Racing quadcopters need propellers of both hands. This one turns clockwise seen from above.

It stands on a flat, serrated motor seat 13.6 mm across (Z 0), over a 5 mm shaft that projects 14.5 mm. A lock nut 7 mm high with an 11 mm flange clamps it from above and needs its full height on the shaft. Below the seat the motor slopes away to 28 mm across.

Class rules set the diameter at 5 inches (127 mm). The next propeller's axis is 136 mm away.

It should give 11 N of thrust at about 23,500 rpm. The motor has 0.12 N m at its peak and can reach 25,500 rpm in fast flight. Blades hit gates and grass, and should bend before they shatter. Pilots treat propellers as consumables, so the piece price counts. 4,000 a year go out on new craft.

A consumable with twisted blades is a moulding, and polycarbonate is tough enough to bend in a knock. Three blades fill the 127 mm disc. At 44 mm radius the blade rises 5.3 mm over a 13.5 mm chord, a pitch of 2π x 44 x 5.3 / 13.5 = 109 mm. I estimate 11 N for 0.115 N m at 23,500 rpm, to be measured.

The blades thin from 2.3 mm at the root to 1.1 mm at the tip. Each has a round nose and a 0.4 mm trailing edge, the least that the mould fills.

The hub is 14 mm across, to cover the seat, and 7 mm high, which leaves 7.5 mm of shaft for the nut. Six blind cores from below break up its 4.4 mm wall, so that it sinks less as it cools. They leave 1.0 mm at the bore, 1.2 mm at the rim and 2.5 mm between cores, where the first mouldings must be checked for sinks. The bore is 5.05 mm at the top and opens downward with 0.6 degrees of draft. The gate sits in a 0.6 mm deep well, so its stub stays clear of the nut.

The part in build123d (millimetres):

```python
"""Propeller CW."""

import math
from build123d import *

BLADES, HUB_D, HUB_H, HUB_BORE, HUB_DRAFT, HUB_BAND = 3, 14, 7, 5.05, 0.6, (1.8, 4.6)
HUB_COLLAR_D, HUB_SHOULDER = 12.4, 6.2
HUB_CORES, HUB_CORE_D, HUB_CORE_R, HUB_CORE_DEPTH = 6, 2.2, 4.7, 5.4
GATE_PLACE, GATE_WELL_D, GATE_WELL_DEPTH = (4.4, 60), 2.6, 0.6  # radius and angle of the well that keeps the gate's stub off the nut
BLADE_TAIL = 0.4  # thickness of the trailing edge, the least that the mould fills
BLADE_CAMBER = 0.03  # as a share of the chord
AEROFOIL = [(0.02, 0.42), (0.1, 0.8), (0.3, 1), (0.6, 0.9), (0.85, 0.55), (1, 0)]
BLADE_ROWS = [(5, 4.2, 4.8, -4.2, 1.4, 2.3), (9, 5.2, 5.1, -5.1, 0.8, 2.2), (14, 6.2, 5.6, -6.5, -0.2, 2.0),
              (20, 7.1, 5.9, -7.8, -1.0, 1.8), (28, 7.7, 6.1, -8.1, -1.0, 1.7), (36, 7.5, 6.0, -7.5, -0.5, 1.6),
              (44, 6.8, 5.6, -6.7, 0.3, 1.5), (52, 5.6, 5.0, -5.4, 1.3, 1.4), (57, 4.5, 4.5, -4.3, 1.8, 1.3),
              (61, 3.0, 3.9, -3.5, 2.1, 1.2), (63.4, -0.4, 3.1, -3.2, 2.3, 1.1)]
ON_BASE = (Align.CENTER, Align.CENTER, Align.MIN)
HANGING = (Align.CENTER, Align.CENTER, Align.MAX)


def polar(radius, angle):
    return radius * math.cos(math.radians(angle)), radius * math.sin(math.radians(angle))


def half_section(points):
    """(radius, height) points as a face to revolve about Z."""
    with BuildSketch(Plane.XZ, mode=Mode.PRIVATE) as sketch:
        Polygon(*points, align=None)
    return sketch.sketch


def blade_point(row, share, height=0):
    """A point of a section, so far above its mean line, at this share of the chord."""
    _, lead, lead_z, trail, trail_z, _ = row
    camber = 4 * BLADE_CAMBER * (lead - trail) * share * (1 - share)
    return lead + (trail - lead) * share, lead_z + (trail_z - lead_z) * share + camber + height


def blade_face(row, side):
    """The upper (+1) or lower (-1) face of a section, from behind the nose to the trailing edge."""
    return [blade_point(row, share, side * ((row[-1] - BLADE_TAIL * share) * full + BLADE_TAIL * share) / 2) for share, full in AEROFOIL]


def make_propeller_ccw():
    with BuildPart(mode=Mode.PRIVATE) as blade:
        for row in BLADE_ROWS:
            upper, lower = blade_face(row, 1), blade_face(row, -1)
            steps = [math.sqrt(share) for share, _ in AEROFOIL]
            with BuildSketch(Plane.YZ.offset(row[0])):
                with BuildLine():
                    add(Edge.make_spline([*lower[::-1], blade_point(row, 0), *upper], parameters=[-step for step in steps[::-1]] + [0] + steps))
                    Line(upper[-1], lower[-1])
                make_face()
        loft()
    lean, rim, (low, high) = math.tan(math.radians(HUB_DRAFT)), HUB_D / 2, HUB_BAND
    with BuildPart() as propeller:
        revolve(half_section([(0, 0), (rim - low * lean, 0), (rim, low), (rim, high), (rim - (HUB_SHOULDER - high) * lean, HUB_SHOULDER), (0, HUB_SHOULDER)]))
        fillet(propeller.edges().filter_by(GeomType.CIRCLE).sort_by(Axis.Z)[-1], 0.5)
        with Locations((0, 0, HUB_SHOULDER)):
            Cone(HUB_COLLAR_D / 2, HUB_COLLAR_D / 2 - 0.2, HUB_H - HUB_SHOULDER, align=ON_BASE)
        with PolarLocations(0, BLADES):
            add(blade.part)
        Cone(HUB_BORE / 2 + HUB_H * lean, HUB_BORE / 2, HUB_H, align=ON_BASE, mode=Mode.SUBTRACT)
        with PolarLocations(HUB_CORE_R, HUB_CORES, 180 / HUB_CORES):
            Cone(HUB_CORE_D / 2, HUB_CORE_D / 2 - HUB_CORE_DEPTH * lean, HUB_CORE_DEPTH, align=ON_BASE, mode=Mode.SUBTRACT)
        with Locations((*polar(*GATE_PLACE), HUB_H)):
            Cone(GATE_WELL_D / 2 - 0.2, GATE_WELL_D / 2, GATE_WELL_DEPTH, align=HANGING, mode=Mode.SUBTRACT)
    return propeller.part


other_hand = make_propeller_ccw()
with BuildPart() as propeller:
    add(other_hand)
    mirror(about=Plane.XZ, mode=Mode.REPLACE)

result = propeller.part
```
